This part ends the telescopic pole of a panel-washing brush and tilts in a bracket. Datum: tilt axis; x along it, z along the pole, y downward, in mm.

- The bracket's cheeks stand at x ±16.5 and end 15 behind and above the tilt axis; the floor between them lies 22.5 below it. The pole tilts from 12 degrees below parallel with the glass to 96 above. On the left, a steel ring with 45 teeth of 60 degrees, 17 to 26 in diameter, meets this part at x -13.5. An M6 knob stud draws it in from that side.
- To unlock, the part shifts 2 to the right.
- On the right, a 12 mm bush reaches in to x 13.5, held by an M5 screw.
- A 29 mm pole tube starts at z 66, with M4 screws at z 84 on both sides.
- An 8 mm hose runs through, across the tilt axis. A 7 mm cable leaves downward through a liner, 18.6 wide, from z 27.2 to 62.8, with an M4 cross screw at y 6, z 38.
- Load: 150 N push, 29 N m about x.
- 200 a year, outdoors.

The hose crosses the tilt axis, so there can be no through pin. The part is a fork with two ears, each with its own pivot screw. The slot between them is 11 mm wide: 8 for the hose, 2 for the unlocking shift and 1 spare.

It is turned and bored from 6061 bar, then milled from four sides and anodised. The left ear carries the teeth, cut straight into its outer face, where a cutter has free access. It is 6.1 mm thick and 28 wide where it joins the barrel, so 29 N m bends it with about 36 MPa. The right ear stops at x 14.5, 2 mm off the cheek, which allows the shift.

The barrel is 38 mm across and holds 32 mm of the tube in a 29.1 bore, up to a shoulder. Ahead of that, a 19 mm bore passes hose and cable side by side. A window of 19 x 36 mm below takes the liner with 0.2 mm of play all round.

The model, in CadQuery:

```python
"""Pole socket."""

import math
import cadquery as cq

TUBE_D = 8
TOWER_W = 45
CHEEK_T = 6
CHEEK_X = TOWER_W / 2 - CHEEK_T
SERRATIONS, SERRATION_ANGLE, SERRATION_D, SERRATION_BORE = 45, 60, 26, 17
SERRATION_X, SERRATION_TIP, SERRATION_FLOOR, SERRATION_EASE = -13.5, 0.8, 0.9, 0.02
SERRATION_SLOPE = math.tan(math.pi / SERRATIONS / 2) / math.tan(math.radians(SERRATION_ANGLE / 2))
SERRATION_RUN = (SERRATION_BORE / 2 - 1, SERRATION_D / 2 + 0.3)  # radii between which a groove runs
RELEASE = 2  # the socket shifts this far to leave teeth that are 1.6 high
BUSH_HOLE = 12
BUSH_PILOT = 1
SOCKET_D, EAR_R, EAR_RIGHT, FORK_END, FORK_FILLET = 38, 14, CHEEK_X - RELEASE, 18, 2.5
SLOT_W, SLOT_X, SLOT_END = TUBE_D + RELEASE + 1, -RELEASE / 2, 30  # clears the hose, in mesh and out of it
WAY_D, WAY_START, TUBE_SEAT, SOCKET_END = 19, 22, 66, 98
SOCKET_SCREW, SOCKET_SPOT, SPOT_D = 84, 18.55, 10
WINDOW_START = 27
WINDOW_END = 63
WINDOW_R = 5.5
LINER_SCREW = (6, 38)
POLE_DS = (29, 34, 39)


def rod(d, start, length):
    """A cylinder from start along x, towards -x if the length is negative."""
    return cq.Workplane("YZ", origin=start).circle(d / 2).extrude(length)


def block(xs, ys, zs):
    spans = (xs, ys, zs)
    return cq.Workplane().box(*[b - a for a, b in spans]).translate(tuple(sum(span) / 2 for span in spans))


def drill_point(d):
    """The length of a twist drill's 118 degree point."""
    return d / 2 / math.tan(math.radians(59))


def turned(profile):
    """Revolves a list of (radius, z) about z."""
    return cq.Workplane("XZ").polyline(profile).close().revolve(360, (0, 0, 0), (0, 1, 0))


def serration_root(radius):
    """How far under the teeth's middle plane a groove's root lies."""
    return SERRATION_SLOPE * radius + SERRATION_EASE


def serration_grooves(start_angle):
    """The grooves of one serrated face about z, whose teeth have their middle plane on z = 0."""
    (near, far), deep = SERRATION_RUN, 2
    flank = deep * math.tan(math.radians(SERRATION_ANGLE / 2))
    root = -serration_root(near)
    points = [(near, 0, root), (near, flank, root + deep), (near, -flank, root + deep)]
    vee = cq.Face.makeFromWires(cq.Wire.makePolygon([cq.Vector(*p) for p in points], close=True))
    groove = cq.Solid.extrudeLinear(vee, cq.Vector(far - near, 0, serration_root(near) - serration_root(far)))
    return [groove.rotate(cq.Vector(0, 0, 0), cq.Vector(0, 0, 1), start_angle + 360 * k / SERRATIONS)
            for k in range(SERRATIONS)]


SOCKET_BORE = POLE_DS[0] + 0.1
EAR_LEFT = SERRATION_X + SERRATION_FLOOR
SOCKET_PROFILE = [(0, -EAR_R), (SOCKET_D / 2, -EAR_R), (SOCKET_D / 2, SOCKET_END - 1), (SOCKET_D / 2 - 1, SOCKET_END),
                  (SOCKET_BORE / 2 + 0.5, SOCKET_END), (SOCKET_BORE / 2, SOCKET_END - 0.5), (SOCKET_BORE / 2, TUBE_SEAT), (WAY_D / 2, TUBE_SEAT),
                  (WAY_D / 2, WAY_START), (0, WAY_START - drill_point(WAY_D))]


def fork_outline():
    """The socket from the side: ears round the pivot, then the full barrel."""
    return (
        cq.Workplane("YZ")
        .moveTo(-EAR_R, 0)
        .threePointArc((0, -EAR_R), (EAR_R, 0))
        .lineTo(EAR_R, FORK_END - FORK_FILLET)
        .tangentArcPoint((FORK_FILLET, FORK_FILLET))
        .lineTo(SOCKET_D, FORK_END)
        .lineTo(SOCKET_D, FORK_END + SOCKET_END)
        .lineTo(-SOCKET_D, FORK_END + SOCKET_END)
        .lineTo(-SOCKET_D, FORK_END)
        .lineTo(-EAR_R - FORK_FILLET, FORK_END)
        .tangentArcPoint((FORK_FILLET, -FORK_FILLET))
        .close()
    )


def fork_slot():
    return cq.Workplane("XZ").center(SLOT_X, 0).slot2D(2 * SLOT_END, SLOT_W, 90).extrude(SOCKET_D, both=True)


def window():
    return (
        cq.Workplane("XZ", origin=(0, 0, (WINDOW_START + WINDOW_END) / 2))
        .rect(WAY_D, WINDOW_END - WINDOW_START)
        .extrude(-SOCKET_D)
        .edges("|Y")
        .fillet(WINDOW_R)
    )


LINER_SPOT_D, LINER_SPOT = 5, 16.8  # a flat on which the drill for the liner's screw starts

socket = (
    turned(SOCKET_PROFILE)
    .intersect(fork_outline().extrude(SOCKET_D, both=True))
    .cut(block((-SOCKET_D, EAR_LEFT), (-SOCKET_D, SOCKET_D), (-SOCKET_D, FORK_END)))
    .cut(block((EAR_RIGHT, SOCKET_D), (-SOCKET_D, SOCKET_D), (-SOCKET_D, FORK_END)))
    .union(rod(SERRATION_D, (EAR_LEFT, 0, 0), -(SERRATION_FLOOR + SERRATION_TIP)))
    .cut(rod(SERRATION_BORE, (EAR_LEFT, 0, 0), -SOCKET_D))
)

serration_place = cq.Location(cq.Plane(origin=(SERRATION_X, 0, 0), xDir=(0, 0, 1), normal=(-1, 0, 0)))
grooves = [groove.moved(serration_place) for groove in serration_grooves(180 / SERRATIONS)]
socket = cq.Workplane(obj=socket.val().cut(*grooves))

socket = (
    socket
    .cut(fork_slot())  # the hose passes between the ears
    .cut(window())  # the liner comes in from below
    .cut(rod(4, (0, *LINER_SCREW), -SOCKET_D))
    .cut(rod(LINER_SPOT_D, (-LINER_SPOT, *LINER_SCREW), -SOCKET_D))
    .cut(rod(SPOT_D, (0, *LINER_SCREW), SOCKET_D))  # passes the screw's head
    .cut(rod(6, (0, 0, 0), -SOCKET_D))
    .cut(rod(5, (0, 0, 0), SOCKET_D))
    .cut(rod(BUSH_HOLE, (EAR_RIGHT, 0, 0), -BUSH_PILOT))
)
for side in (-1, 1):
    socket = socket.cut(rod(4, (0, 0, SOCKET_SCREW), side * SOCKET_D))
    socket = socket.cut(rod(SPOT_D, (side * SOCKET_SPOT, 0, SOCKET_SCREW), side * 2))

result = socket
```
